- Last gear in the fixed gearbox of a robot vacuum. It turns an upright shaft at 167 rpm, with 37 mN m rated and 125 mN m when the motor stalls.
- Datum: the shaft's axis, height 0 on top of a fixed sleeve, 7.4 mm bore and 11.5 mm outside.
- Shaft: knurled 3 mm seat from 0.2 to 7.0, above a 4 mm shoulder. A pulley sits at 7.0.
- Driven at 3.75 to 1 by a 12-tooth acetal pinion, module 0.6, shifted +0.3, 17.1 mm away, from 0.6 to 4.0. The wheel under that pinion ends at 0.6.
- Lid: underside at 4.4, top at 6.4, with a 7.1 mm bore. Round the bore a boss, 10.4 mm across, hangs down to 3.5.
- When the robot is lifted, the wheel turret, about 0.5 N, hangs from this gear.
- 100,000 a year, greased.

Forty-five teeth of module 0.6 give the ratio; shifting them inward by 0.3 module keeps the centre distance at 17.1 mm. At stall they carry 125 / 13.5 = 9 N over a face 2.9 mm wide. PA6 runs against the acetal pinion, so two like plastics don't rub.

The gear also serves as two bearings. A boss underneath, 9.6 mm across, lies over the sleeve's end and carries the hanging turret while keeping the teeth above the wheel below. A 6.85 mm hub on top runs in the lid's bore and steadies the shaft near its pulley.

The lid's boss reaches lower than the top of the teeth, so the web is recessed to 1.8 mm thick and clears it by 0.6 mm. The bore is 2.95 mm for a press on the knurl, 6.4 mm long, with a lead-in at the foot, and it stops on the shaft's shoulder.

The part in build123d (millimetres):

```python
"""Output gear. It lies on the swivel's sleeve, and hangs the turret there when the robot is lifted. Its hub runs in the lid.

z is the height above the floor: the sleeve's top, which is the brief's height 0, lies at z = 47.6.
"""

from math import acos, cos, degrees, pi, radians, sin, tan
from build123d import *

def polar(r, angle, about=(0, 0)):
    return (about[0] + r * cos(radians(angle)), about[1] + r * sin(radians(angle)))


THIN = 2
DRAFT, FINE = 1, 0.6  # degrees: walls; ribs, bosses and bores
FLOAT = 0.2
SEAT_D = 3
SEAT_L = 7
PRESS = 0.05
CAGE_TOP = 31
NECK_TOP_D = 7.2
NECK_L = 15
WASHER_T = 1.6  # M8 nylon washer
SLEEVE_TOP = CAGE_TOP + WASHER_T + NECK_L
SHIFT = 0.3
BACKLASH = 0.16
SLOW_M = 0.6
OUTPUT_TEETH = 45
CASE_TOP = 52
SLOW_Z = 48.2
OUTPUT_Z = (SLOW_Z + 0.5, CASE_TOP - 0.4)
OUTPUT_HUB_D = 6.8
LID_TOP = CASE_TOP + THIN


def discs(d, *places):
    with BuildSketch() as s:
        with Locations(*places or [(0, 0)]):
            Circle(d / 2)
    return s.sketch


def drafted(sketch, z0, z1, draft=DRAFT, mode=Mode.ADD):
    """Extrudes a sketch from height z0 to z1, narrowing on the way by the draft."""
    way = Vector(0, 0, z1 - z0)
    solids = [Solid.extrude(face, way) for face in (Pos(0, 0, z0) * sketch).faces()]
    if draft:
        sides = lambda solid: [f for f in solid.faces() if f.bounding_box().size.Z > way.length / 2]
        solids = [s.draft(sides(s), Plane((0, 0, z0), z_dir=way), draft) for s in solids]
    add(solids, mode=mode)


def sink(sketch, z0, z1, draft=FINE):
    drafted(sketch, z0, z1, draft, Mode.SUBTRACT)


def spur_outline(module, teeth, shift, turn=0):
    """Involute teeth of 20 degrees, one of them centred on the angle turn."""
    pitch, pressure = module * teeth / 2, radians(20)
    base, root, tip = pitch * cos(pressure), pitch + module * (shift - 1.25), pitch + module * (shift + 0.95)
    involute = lambda r: tan(acos(base / r)) - acos(base / r)
    half = lambda r: degrees((pi / 2 + 2 * shift * tan(pressure) - BACKLASH / 2) / teeth + involute(pitch) - involute(max(r, base)))
    foot = root if root > base - 0.1 else base
    with BuildLine() as tooth:
        for side in (-1, 1):
            ThreePointArc(*(polar(r, side * half(r)) for r in (foot, (foot + tip) / 2, tip)))
            if foot > root:
                Line(polar(root, side * half(foot)), polar(foot, side * half(foot)))
        Line(polar(tip, -half(tip)), polar(tip, half(tip)))
        Line(polar(root, half(foot)), polar(root, 360 / teeth - half(foot)))
    with BuildSketch() as s:
        make_face([edge.rotate(Axis.Z, turn + k * 360 / teeth) for k in range(teeth) for edge in tooth.edges()])
    return s.sketch


def shaft_seat(d, z0, z1, tight=PRESS, relief=0.5):
    """A press seat through a hub, entered at z0. A long hub is wider on that side, by the relief."""
    way = 1 if z1 > z0 else -1
    start = z0 + way * max(abs(z1 - z0) - SEAT_L, 0)
    if start != z0:
        sink(discs(d + relief), start, z0, -DRAFT)
    sink(discs(d + 0.5), start, start + 0.3 * way, 45)
    sink(discs(d - tight), start, z1, 0)


low, high = OUTPUT_Z
with BuildPart() as p:
    drafted(spur_outline(SLOW_M, OUTPUT_TEETH, -SHIFT), low, high, 0)
    sink(discs(SLOW_M * OUTPUT_TEETH - 5.4), high, low + 1.8, 5)
    drafted(discs(NECK_TOP_D + 2.4), low, SLEEVE_TOP + FLOAT, 0)
    drafted(discs(OUTPUT_HUB_D + 0.05), low + 1.8, LID_TOP + FLOAT, FINE)
    shaft_seat(SEAT_D, SLEEVE_TOP + FLOAT, LID_TOP + FLOAT)

result = p.part
```
